Between knee and ankle of a walking machine driven only by gravity, a straight member is needed that adds little weight to the swinging leg. Knee and ankle axes are 378 mm apart; the knee block's shoulder lies 77 mm below its axis and the ankle block's 55 mm above its own, and each enters the member with a plug 24.7 mm square and 30 mm long. A hard landing of 1,100 N acts ahead of it and bends it with up to 66 N m near the ankle, always pulling the rear side. A technician must be able to change a bent one with hand tools, and eight are used a year.

Weight low on the leg costs most in the swing, so I keep the wall thin. A 6063-T6 square tube, 28 mm outside with a 1.5 mm wall, has a section modulus of about 1.05 cm³ at its screw holes. At 66 N m that gives about 63 MPa. It weighs 0.10 kg; a 3 mm wall would nearly double that.

Stock tube is sawn and milled to 246 mm, with square ends that sit on both shoulders. Two 5.5 mm holes at each end, 8 and 22 mm in, take screws into the plugs. They are all in the rear wall, the one that is pulled, and nothing is bonded, so the tube comes off with hex keys.

The tight spot is the front edge of the tube's end, which bears on the shoulder with an estimated 140 MPa. That needs a test.

CAD program (build123d, mm):

```python
"""Shank tube."""

import math
from collections import namedtuple
from functools import cache
from build123d import *

SHANK = 378
PITCH = {3: 0.5, 4: 0.7, 5: 0.8, 6: 1.0, 8: 1.25}
CLEAR = {3: 3.4, 4: 4.5, 5: 5.5, 6: 6.6}
SHANK_TUBE, SHANK_CORNER = 28, 4
SHANK_WALL = 1.5
SPIGOT_SCREWS = (8, 22)  # from the shoulder, on the rear face
TICK_LENGTH = 10
TICK_WIDTH = 1
TICK_DEPTH = 0.2
FORK_DROP = 77
ANKLE_TOP = 55
SHANK_LENGTH = SHANK - FORK_DROP - ANKLE_TOP
FRONT = (1, 0, 0)
REAR = (-1, 0, 0)
UP = (0, 0, 1)
HoleSpec = namedtuple("HoleSpec", "at out d depth through tap ream sink bore point", defaults=(False, 0, 0, 0, None, 0))


def aim(at, out, x_dir=None):
    """The place whose +Z looks toward out."""
    return Plane(origin=at, z_dir=out, x_dir=x_dir or (UP if abs(Vector(out).X) > 0.9 else FRONT)).location


def through(at, out, d, depth, **more):
    return HoleSpec(at, out, d, depth, True, **more)


def pilot(hole):
    """The drill that goes ahead of a tap or reamer."""
    return hole.d - PITCH[hole.d] if hole.tap else round(hole.d - 0.2, 1) if hole.ream else hole.d


def drill(holes):
    """Cuts the holes into the piece that is being built."""
    top = (Align.CENTER, Align.CENTER, Align.MAX)
    for h in holes:
        with Locations(aim(h.at, h.out)):
            if h.depth:
                Cylinder(pilot(h) / 2, h.depth, align=top, mode=Mode.SUBTRACT)
            if h.tap or h.ream:
                Cylinder(h.d / 2, h.tap or h.ream, align=top, mode=Mode.SUBTRACT)
            if h.sink:
                Cone(0, h.sink / 2, h.sink / 2, align=top, mode=Mode.SUBTRACT)
            if h.point:
                with Locations((0, 0, -h.depth)):
                    Cone(0, pilot(h) / 2, pilot(h) / 2 / math.tan(math.radians(h.point / 2)), align=top, mode=Mode.SUBTRACT)
            if h.bore:
                Cylinder(h.bore[0] / 2, h.bore[1], align=top, mode=Mode.SUBTRACT)


def leg_tube(size, corner, wall, top, length, holes, ticks=()):
    with BuildPart() as tube:
        with BuildSketch(Plane.XY.offset(-top)):
            RectangleRounded(size, size, corner)
            RectangleRounded(size - 2 * wall, size - 2 * wall, corner - wall, mode=Mode.SUBTRACT)
        extrude(amount=-length)
        drill(holes)
        for z in ticks:
            with BuildSketch(Plane.YZ.offset(-size / 2)):
                with Locations((0, z)):
                    SlotCenterToCenter(TICK_LENGTH, TICK_WIDTH)
            extrude(amount=TICK_DEPTH, mode=Mode.SUBTRACT)
    return tube.part


def rear_holes(size, wall, end, way):
    return [through((-size / 2, 0, end + way * s), REAR, CLEAR[5], wall) for s in SPIGOT_SCREWS]


SHANK_HOLES = [*rear_holes(SHANK_TUBE, SHANK_WALL, -FORK_DROP, -1), *rear_holes(SHANK_TUBE, SHANK_WALL, ANKLE_TOP - SHANK, 1)]


@cache
def make_shank_tube():
    return leg_tube(SHANK_TUBE, SHANK_CORNER, SHANK_WALL, FORK_DROP, SHANK_LENGTH, SHANK_HOLES)


result = make_shank_tube()
```
